A robot's arm turns on a column whose fixed base is split lengthwise. You have the half that also ends the 180° swing. Lengths run along the axis from the lower joint face.

- **Joint plug:** 20.8 mm round, with a hexagon of 23 mm across flats from 1.1 to 2.1 mm.
- **Servo:** case 9 mm wide, from 7.5 to 22 mm, reaching 5.2 mm into this half; its boss is 7 mm wide.
- **Turning cap:** starts at 25.0 mm; its inward lip, 33.8 mm inside, ends at 26.2 mm and must carry the arm's tilting load of about 0.1 Nm.
- **Turning finger:** 4 mm wide, reaching a radius of 15.1 mm from a drum of 13.2 mm radius, above 24.6 mm. It lies along the split at both ends of the swing, and should stop 3° beyond.
- **Two leads:** pass the servo 10.4 mm either side of the axis.
- **Circuit board:** lies behind the plug, from 3.3 mm.
- **Two screws:** thread-forming, 1.7 x 16 mm, with 3.2 mm heads.
- **Index groove:** 4.2 mm wide, on the outside of the cap; it meets one on this half in mid-swing.

The servo stalls at 0.2 Nm. The column must stay within 40 mm across. 10,000 a year.

Three jobs meet here: holding the servo, carrying the cap and stopping the finger. The half is moulded in ABS and parted on its split, so it needs no slides.

The cap's lip runs round a neck of 16.7 mm radius and under a flange of 17.9 mm. That gives 0.2 mm of play and 1 mm of overlap, so most of the tilting load stays off the servo. The ring faces lean 3° to leave the mould.

Two stop blocks stand inside the neck, with their faces 2.8 mm from the split. The finger's side is 2 mm from it, and its tip touches first: 0.8 mm at a radius of about 15 mm is 3°. A stalled servo presses there with 200 / 15 = 13 N.

A pocket holds the servo's case. A deck above it, 1.1 mm thick at the split and 1.5 mm at its deepest, has a hole for the boss and two notches, into which the leads are laid with their plugs on. One screw enters from each side, so this half has one clearance hole and one pilot hole.

CAD program (CadQuery, mm):

```python
"""Column base with stops."""

import math
import cadquery as cq

MODULE = 40
GAP = 0.05
DRAFT = 0.6
RING_DRAFT = 3
WALL = 1.8
RIB = 1.2
CORNER_R = 0.8
GATE_RELIEF = 0.5
PILOT, CLEARANCE, COUNTERBORE, BOSS, WIDE_BOSS = 1.38, 1.9, 3.6, 4, 5.6
PLUG_D, PLUG_T, PLUG_LIP, PLUG_FLATS = 20.8, 2.1, 1.1, 23
BOARD_SEAT = 3.3
RUN = 0.2  # play of moulded bearings
SERVO_TAIL = 14.3
SERVO_W = 9
SERVO_H = 14.5
SERVO_BOSS = (7, 1)
BARREL_R = 19.9
COLUMN_H, COLUMN_BASE, COLUMN_CAP = MODULE + 2 * GAP, 24.9, 15.1
JOURNAL_R, FLANGE_R, FLANGE_T, LIP_T, NECK_IN = 16.7, 17.9, 1.2, 1.2, 15.4
BASE_SCREW = (8.6, -14)
BASE_SCREW_SEAT = 9.8
FLUTE_W = 4.6  # on a flat; 4.2 on the round barrel
FLUTE_DEPTH = 0.7
BASE_FLUTE = 18
COLUMN_SERVO_X = 22
DECK, DECK_NOTCH = (22.15, 23.45), (9.2, 11.6, 2.2)  # the floor of the leads' drum, and their way through it
DRUM_R = 13.2
STOP_X, STOP_R, STOP_Z = (24.6, 27.2), (DRUM_R + 0.3, 15.1), 2.8  # outside the drum; the horn's finger meets these 3 degrees beyond the range


def discs(d, at, z0, z1):
    """Round pins from height z0 to z1, narrowing toward z1."""
    return cq.Workplane("XY", origin=(0, 0, z0)).pushPoints(at).circle(d / 2).extrude(z1 - z0, taper=DRAFT)


def disc_x(d, x0, x1):
    """A cylinder about x."""
    return cq.Workplane("YZ", origin=(x0, 0, 0)).circle(d / 2).extrude(x1 - x0)


def span(xs, ys, z0, z1, draft=DRAFT):
    """A block between two x and two y, from height z0 to z1; draft narrows it toward z1."""
    return (
        cq.Workplane("XY", origin=(sum(xs) / 2, sum(ys) / 2, z0))
        .rect(abs(xs[1] - xs[0]), abs(ys[1] - ys[0]))
        .extrude(z1 - z0, taper=draft)
    )


def post(w, h, at, r):
    """A screw post with round corners, from the barrel down to z = 0."""
    profile = cq.Sketch().rect(w, h).vertices().fillet(r)
    return cq.Workplane("XY", origin=(*at, BARREL_R)).placeSketch(profile).extrude(-BARREL_R, taper=DRAFT)


def inside_corners(part):
    """The edges where two faces meet in a sharp inside corner."""
    solid = part.solids().val()

    def sharp(edge):
        middle = edge.positionAt(0.5)
        normals = [face.normalAt(middle) for face in edge.ancestors(solid, "Face").Faces()]
        if math.degrees(normals[0].getAngle(normals[-1])) <= 30:
            return False
        return solid.isInside(middle + (normals[0] - normals[-1]) * 0.01)

    return part.edges().filter(sharp)


def lean(depth, angle=DRAFT):
    return depth * math.tan(math.radians(angle))


def about_x(*points):
    """The half above z = 0 of a solid of revolution about x, from (x, radius) points."""
    return cq.Workplane("XY").polyline(points).close().revolve(180, (0, 0, 0), (1, 0, 0))


def column_end(inside=False):
    """The (x, radius) points of the end wall, coned a little so that the half leaves its mould."""
    r = BARREL_R - WALL * inside
    return [(PLUG_T * inside, 0), (PLUG_T * inside, PLUG_D / 2), (PLUG_T * inside + lean(r - PLUG_D / 2, RING_DRAFT / 2), r)]


def column_base_body(inside=False):
    slope = lambda r: lean(r - JOURNAL_R, RING_DRAFT)
    under = COLUMN_H - COLUMN_CAP + LIP_T + RUN
    if inside:
        return about_x(*column_end(True), (COLUMN_BASE - WALL - 0.2, BARREL_R - WALL), (COLUMN_BASE - WALL, NECK_IN), (under + FLANGE_T + 1, NECK_IN), (under + FLANGE_T + 1, 0))
    return about_x(*column_end(), (COLUMN_BASE - slope(BARREL_R), BARREL_R), (COLUMN_BASE, JOURNAL_R), (under, JOURNAL_R), (under + slope(FLANGE_R), FLANGE_R),
                   (under + FLANGE_T - slope(FLANGE_R), FLANGE_R), (under + FLANGE_T, JOURNAL_R - 0.5), (under + FLANGE_T - 0.1, NECK_IN), (under + FLANGE_T - 0.1, 0))


x, y = BASE_SCREW
bottom, half_w = COLUMN_SERVO_X - SERVO_H, SERVO_W / 2
half = column_base_body().cut(column_base_body(True))

# the servo's pocket, the deck and the screw posts
reliefs = [(u, s * (half_w - 0.4)) for u in (bottom + 0.4, COLUMN_SERVO_X - 0.4) for s in (-1, 1)]  # round corners that clear the case
inner = (
    span((bottom - RIB - 0.4, DECK[1]), (-half_w - RIB - 0.4, half_w + RIB + 0.4), BARREL_R, 0)
    .union(span((DECK[0] - lean(BARREL_R), DECK[1]), (-BARREL_R, BARREL_R), BARREL_R, 0))
    .cut(span((bottom - 0.15, COLUMN_SERVO_X + 0.15), (-half_w - 0.15, half_w + 0.15), 0, BARREL_R))
    .cut(discs(2 * CORNER_R, reliefs, 0, BARREL_R))
    .union(span((bottom + 5, bottom + 5 + RIB), (-half_w - 0.5, half_w + 0.5), BARREL_R, SERVO_TAIL + GAP))
    .union(post(WIDE_BOSS, 2 * WIDE_BOSS, (x, y - WIDE_BOSS / 2), WIDE_BOSS / 2 - 0.3))
    .union(post(BOSS, 2 * BOSS, (x, -y + BOSS / 2), BOSS / 2 - 0.3))
    .intersect(disc_x(2 * BARREL_R - WALL, 0, COLUMN_BASE))
)
half = half.union(inner)


def in_pocket(p):
    return abs(p.y) < half_w + 0.5 and bottom - 0.5 < p.x < COLUMN_SERVO_X + 0.5


half = (
    inside_corners(half)
    .filter(lambda e: e.positionAt(0.5).x < COLUMN_BASE - 1 and not in_pocket(e.positionAt(0.5)))
    .fillet(CORNER_R)
)

for s in (-1, 1):
    stop = span(STOP_X, (s * (STOP_R[0] - 0.4), s * BARREL_R), BARREL_R, STOP_Z)
    half = half.union(stop.intersect(disc_x(JOURNAL_R + NECK_IN, 0, COLUMN_H)))

half = half.cut(disc_x(SERVO_BOSS[0] + 0.1, COLUMN_SERVO_X - 1, COLUMN_BASE))
for s in (-1, 1):  # the leads are laid into these notches with their plugs on
    half = half.cut(span((DECK[0] - 1, DECK[1] + 0.5), (s * DECK_NOTCH[0], s * DECK_NOTCH[1]), 0, DECK_NOTCH[2], 3))
half = half.cut(cq.Workplane("XZ").center(bottom + 3, 0).circle(1.5).extrude(half_w + 2, both=True))  # way for the servo's lead

# half of the plug's seat in the end wall on x = 0, with two ribs behind the flange
flat = PLUG_FLATS / 2 + GAP
corner = flat / math.cos(math.radians(30))
plug_flange = cq.Workplane("YZ").polygon(6, 2 * corner).extrude(2 * PLUG_T)
recess = span((PLUG_LIP - lean(flat), PLUG_T + 0.6), (-corner - 1, corner + 1), 0, flat).intersect(plug_flange)
half = (
    half.cut(disc_x(PLUG_D + 0.1, -1, PLUG_T))
    .cut(recess)
    .cut(span((PLUG_LIP, PLUG_T + 0.6), (-2, 2), PLUG_D / 2 - 1, flat + GATE_RELIEF, 0))  # room for the scar of the plug's gate
)
for v in (-4.5, 4.5):
    half = half.union(span((PLUG_T - 0.5, BOARD_SEAT - GAP), (v - 0.7, v + 0.7), BARREL_R - 1.5, flat))
    half = half.union(span((PLUG_T + 0.02, BOARD_SEAT - 0.15), (v - 0.6, v + 0.6), flat, flat - 1.8, 0))

# a counterbore from the top down to the screw's seat, its clearance hole, and the pilot hole
half = (
    half.cut(discs(COUNTERBORE + 2 * lean(BARREL_R - BASE_SCREW_SEAT), [(x, y)], BARREL_R, BASE_SCREW_SEAT))
    .cut(discs(CLEARANCE + 2 * lean(BASE_SCREW_SEAT), [(x, y)], 0, BASE_SCREW_SEAT))
    .cut(discs(PILOT, [(x, -y)], 0, 9))
)

# the index groove, along x
r = (FLUTE_W ** 2 / 4 + FLUTE_DEPTH ** 2) / (2 * FLUTE_DEPTH)
length = BASE_FLUTE - FLUTE_W / 2
flute = (
    cq.Workplane("XY", origin=(COLUMN_BASE, 0, BARREL_R + r - FLUTE_DEPTH))
    .moveTo(0, 0)
    .lineTo(0, r)
    .lineTo(-length, r)
    .threePointArc((-length - r * math.sqrt(0.5), r * math.sqrt(0.5)), (-length - r, 0))
    .close()
    .revolve(360, (0, 0, 0), (1, 0, 0))
)
half = half.cut(flute)

result = half
```
